This part closes the front of a vacuum chamber's door, between the door's frame and its window.

Datum: the frame's outer face, at the centre of its opening.

- The frame's opening is 284 mm wide and 272 high. The part must land on the metal round its left and right edges.
- Two 4 mm plates close the gap above and below; their inner faces are 272 mm apart, and the part covers their edges.
- A window tube of 108 mm outside diameter passes through the centre, square to the frame.
- A small port on that tube starts 43 mm out from the datum; stay behind it.
- Air presses on the outside with 0.1 N/mm², and inside is high vacuum. The joints must be leak-tight and the inner face easy to wipe.
- 40 a year.

A flat 4 mm sheet over about 291 × 280 mm would see some 0.31 × 0.1 × 280² / 4² = 152 MPa, before a 108 mm hole is cut in its middle. Curving the sheet turns most of that bending into thrust. With a 24 mm rise over a 291 mm chord the inner radius is 453 mm, and the stress falls to 0.1 × 453 / 4 = 11 MPa. Even three times that at the edge of the hole is small.

The chord puts each side 3.5 mm outside the frame's opening, where it can be welded. The height of 280 mm covers both end plates. At its crown the outer face is 28 mm from the frame, well behind the port.

304 sheet welds cleanly and suits vacuum. The blank, about 298 × 280 mm, is laser-cut, rolled and tumbled. The window hole is bored after rolling, since a round hole cut in the flat would be pulled out of shape.

CAD program (OpenSCAD, mm):

```openscad
// Door skin. x runs across the door, y up and z outward.
// z = 0 is the frame's inner face; the datum, its outer face, is at z = DOOR_T.

$fn = 96;

DOOR_T = 15;
SKIN_CHORD = 291;
SKIN_RISE = 24;
SKIN_T = 4;
SKIN_HIGH = 280;
SKIN_R = (pow(SKIN_CHORD, 2) / 4 + pow(SKIN_RISE, 2)) / (2 * SKIN_RISE);
WINDOW_TUBE_D = 108;

SKIN_AXIS = DOOR_T + SKIN_RISE - SKIN_R;

half = asin(SKIN_CHORD / 2 / SKIN_R);

function arc(r, from, to) = [
    for (i = [0:$fn])
        let (a = from + (to - from) * i / $fn)
        r * [cos(a), sin(a)]
];

module bore(d, z0, z1) {
    translate([0, 0, z0])
        cylinder(d = d, h = z1 - z0);
}

difference() {
    translate([0, 0, SKIN_AXIS])
        rotate([90, 0, 0])
            linear_extrude(height = SKIN_HIGH, center = true)
                polygon(concat(
                    arc(SKIN_R + SKIN_T, 90 - half, 90 + half),
                    arc(SKIN_R, 90 + half, 90 - half)
                ));
    bore(WINDOW_TUBE_D, 0, 60);
}
```
